The battery of our barn robot must not jump off its tray when a wheel drops off a kerb. It weighs 20 kg and has a flat top, 340 across and 176 front to back. Two M12 studs rise beside it, 192 either side of its middle, and stand 53 above its top. Their line runs across the battery, 6 mm ahead of its centre.

Two carrying grips stand on the top and run across it, with a gap of 98 between them, centred on the battery. Whatever holds the battery down must leave them free and come off from above with one spanner. Reckon with 400 N upward, at worst all in the middle. Air is damp and carries ammonia. We need 100 a year.

A flat bar across the top, held by a nut on each stud, comes off with one spanner and needs no bend. It is laser-cut from 6 mm stainless 304.

The bar is 40 wide. On the studs' line it passes between the grips with 23 mm to the nearer one. It is 424 long, with 13.5 holes 384 apart for the M12 studs and 20 mm from each hole's centre to the end.

The thickness follows from the worst case, 400 N in the middle of the 384 span. That gives 400 × 384 / 4 = 38,400 N mm on a section of 40 × 6² / 6 = 240 mm³, or 160 MPa, under the 205 MPa yield. A 5 mm bar would reach 230. The corners are rounded to 8, since hands work around them.

The part in build123d (millimetres):

```python
"""Battery bar."""

from build123d import *

TIE_X = 192
BAR_W, BAR_T = 40, 6
CLEAR = {3: 3.4, 4: 4.5, 5: 5.5, 6: 6.6, 8: 9, 10: 11, 12: 13.5, 16: 16.5}


def circles(d, places):
    with BuildSketch(mode=Mode.PRIVATE) as holes:
        with Locations(*places):
            Circle(d / 2)
    return holes.sketch


w = 2 * TIE_X + BAR_W
l = BAR_W
t = BAR_T
r = 8
holes = [(CLEAR[12], [(-TIE_X, 0), (TIE_X, 0)])]

with BuildPart(mode=Mode.PRIVATE) as piece:
    with BuildSketch():
        RectangleRounded(w, l, r)
        for d, places in holes:
            add(circles(d, places), mode=Mode.SUBTRACT)
    extrude(amount=t)

result = piece.part
```
